A moving deck pulls a cable chain that lies beside and below it, and this piece reaches down from the deck to the chain; 100 are made a year. It stands against the outer side of the deck's edge tube, 75 mm square with 12 mm corner radii. Heights are from the tube's underside. An 8 mm thick bracket that holds the chain's end meets this piece's outer face, with its middle 119 mm down, along at least 55 mm. The chain drags with up to 300 N along the deck, 170 mm down. It also weighs on the bracket with 100 N, 70 mm out from this piece.

Most of the load runs along the deck, so a flat plate in that plane carries it on edge. At the tube's underside the drag gives 300 × 170 = 51,000 N mm. A plate 64 mm wide and 8 mm thick sees 9 MPa from it. The weight bends it the weak way, with 7,400 N mm and 11 MPa. The drag also twists the plate, with about 18 MPa if it too acts 70 mm out. All are low, and 8 mm matches the bracket that is welded to it.

The width gives the bracket 58 mm of weld. The plate is 189 mm long: its foot ends 10 mm below the bracket's middle, so there is an edge to weld under, and its head overlaps the tube by 60 mm. That stops 3 mm below the tube's upper corner radius, so the top weld has its root on flat steel; the toe of a fillet of 4 mm or more runs a little way onto the radius, which does no harm. It is laser-cut from S235 with 3 mm corners and no holes.

CAD program (build123d, mm):

```python
"""Slide tow arm. Z is up from the floor: the tube's underside is at z = 655, and its outer side at y = 280."""

from build123d import *

def machine(*features):
    """Cuts holes, seats and pads from the part that is being built."""
    if features:
        add([tool for feature in features for tool in feature.tools()], mode=Mode.SUBTRACT)


def side(y, way=-1):
    """An upright face that looks at the viewer (axes x, z), or away (axes x, -z)."""
    return Plane((0, y, 0), (1, 0, 0), (0, way, 0))


def outline(corners, plane=Plane.XY):
    """A sketch through corners (u, v) or (u, v, radius)."""
    if sum(a[0] * b[1] - a[1] * b[0] for a, b in zip(corners, [*corners[1:], corners[0]])) < 0:
        corners = corners[::-1]
    with BuildSketch(plane) as drawn:
        Polygon(*[c[:2] for c in corners], align=None)
        for u, v, *radius in corners:
            if radius and radius[0]:
                fillet(drawn.vertices().sort_by_distance((u, v, 0))[0], radius[0])
    return drawn.sketch


def oblong(u, v, r=0):
    return [(u[0], v[0], r), (u[1], v[0], r), (u[1], v[1], r), (u[0], v[1], r)]


def prism(corners, z0, z1, plane=Plane.XY, mode=Mode.ADD):
    extrude(outline(corners, plane.offset(z0)), amount=z1 - z0, dir=plane.z_dir, mode=mode)


TUBE = 75
SHEET_T = 2
TRAY_Z = 450
SLIDE_TOW_X, SLIDE_TOW_T = -1450, 8
DECK_W = 560
DECK_Z = 655
CHAIN_H = 66
TOW_FOOT_Z = CHAIN_H + 18
SLIDE_LOOP_Z = TRAY_Z + SHEET_T
FRONT = side(0)  # side outlines are drawn here; heights on it run toward the viewer
corners = oblong((SLIDE_TOW_X - 32, SLIDE_TOW_X + 32), (SLIDE_LOOP_Z + TOW_FOOT_Z - 10, DECK_Z + TUBE - 15), 3)
z0 = -DECK_W / 2 - SLIDE_TOW_T
z1 = -DECK_W / 2
plane = FRONT
windows = ()
cuts = ()

with BuildPart() as flat:
    prism(corners, z0, z1, plane)
    for window in windows:
        prism(window, z0, z1, plane, Mode.SUBTRACT)
    machine(*cuts)

result = flat.part
```
